Where a servo motor's shaft leaves the housing, a rubber lip seal for a 50 mm shaft keeps coolant out of the bearing. The shaft is only 40.016 mm there, ground, so this part provides the surface that the lips run on. Depths count back from the motor's mounting face. The 40 mm seat begins at 0, and a circlip on the shaft at 10.25 is the end stop. The seal's lips touch at about 2 and 7. In front of the seat the shaft is 38 mm, so the part comes on from there, and the seal is pushed over it afterwards. It turns at 2,000 rpm with grit and coolant on the outside, and no liquid may creep through underneath. 5,000 are needed a year.

Grit under a seal lip wears a groove into soft steel, so the collar is 100Cr6 hardened to 60 HRC. It is turned from tube, hardened, and then ground in the bore and on the running face. The grinding is by plunge cut, because a spiral left by a traversing wheel would pump liquid past the lip.

The bore is 39.971 mm, a grip of 0.045 on the shaft. With a 5 mm wall that gives 42 MPa of pressure, which closes the way underneath and needs no other fastening; pressing it on takes about 7.5 kN. The collar is 10.25 mm long and stops on the circlip. Its front edge slopes by 0.4 over 1 mm, and both lips run on the full diameter behind it. The slope alone doesn't keep the lips from being cut: it begins at 49.2 mm, and a seal for a 50 mm shaft wants a lead-in from about 46.5, while a longer slope would run under the front lip. So the seal must be pushed on over a smooth fitting sleeve that slips over the 38 mm shaft end, butts on the collar and tapers up from 46 to 49.5 mm there.

CAD program (CadQuery, mm):

```python
"""Seal collar."""

import cadquery as cq

FRONT_BEARING = (40, 80, 18)  # 6208: bore, outside, width
FRONT_BEARING_AT = 12
SEAL_D = 50
JOURNAL_GRIP = 0.016  # the shaft's seat is this much over 40
SHAFT_CLIP_T = 1.75
COLLAR_L = FRONT_BEARING_AT - SHAFT_CLIP_T
COLLAR_GRIP = 0.045  # both faces are ground
COLLAR_BORE = FRONT_BEARING[0] + JOURNAL_GRIP - COLLAR_GRIP


def lathed(corners):
    """The solid that a half section of corners (r, z) sweeps about z."""
    return cq.Workplane("XZ").polyline(corners).close().revolve(360, (0, 0), (0, 1))


def collar_profile():
    bore, r = COLLAR_BORE / 2, SEAL_D / 2
    return [(bore + 0.3, 0), (r - 0.4, 0), (r, 1), (r, COLLAR_L - 0.3), (r - 0.3, COLLAR_L), (bore + 0.3, COLLAR_L), (bore, COLLAR_L - 0.6), (bore, 0.3)]


result = lathed(collar_profile())
```
